- Two of these hang under the base of a lathe's steady rest, one against each way, so that the rest slides along the bed without twisting.
- Datum: the clamp bolt's axis, on the bed surface.
- Ways: 13 mm thick, with a gap of 40 to 80 mm centred on the bolt. A clamp plate is drawn up against their undersides and must not touch this part.
- Base: 10 mm thick, with crosswise slots 23 mm in front of and behind the bolt. M5 x 20 button-head screws pass down through them, and can stand 12.75 to 39.25 mm to the side of the bolt.
- The bolt is 8 mm thick and stays in place at every setting.
- Load: with the clamp slack, up to 500 N sideways on the rest, acting 52 mm in front of the bolt.
- Bare workshop air, often damp.
- 1,000 a year.

A length of bright square bar does this job as it comes, with flat sides to run on the ways. I saw it from 10 mm S235.

Ten millimetres deep leaves 3 mm to the undersides of the 13 mm ways, so the clamp plate can't touch it. The M5 x 20 screws pass through 10 mm of base and end level with the bar's lower face, using its whole thread. At the 40 mm gap the bar's inner face is still 6 mm from the bolt.

The length is 60 mm. The sideways load then puts at most 500 × (52 + 30) / 60 = 683 N on the front end of one bar, which is little for solid steel. Two tapped through holes, 46 mm apart, match the slots. Zinc plating resists the damp and, at 8 µm, hardly changes the size.

The part in OpenSCAD (millimetres):

```openscad
/*
Alignment bar.

The origin is the middle of the upper face, level with the bed surface
and 15 to 35 mm to the side of the clamp bolt's axis, as the gap requires.
*/

$fn = 96;

BAR = 10;
BAR_L = 60;
BAR_SCREW_Y = 23;
M5 = 5;

eps = 0.01;

module bar() {
    difference() {
        translate([-BAR / 2, -BAR_L / 2, -BAR])
            cube([BAR, BAR_L, BAR]);

        for (y = [-BAR_SCREW_Y, BAR_SCREW_Y])
            translate([0, y, -BAR - eps])
                cylinder(d = M5, h = BAR + 2 * eps);
    }
}

bar();
```
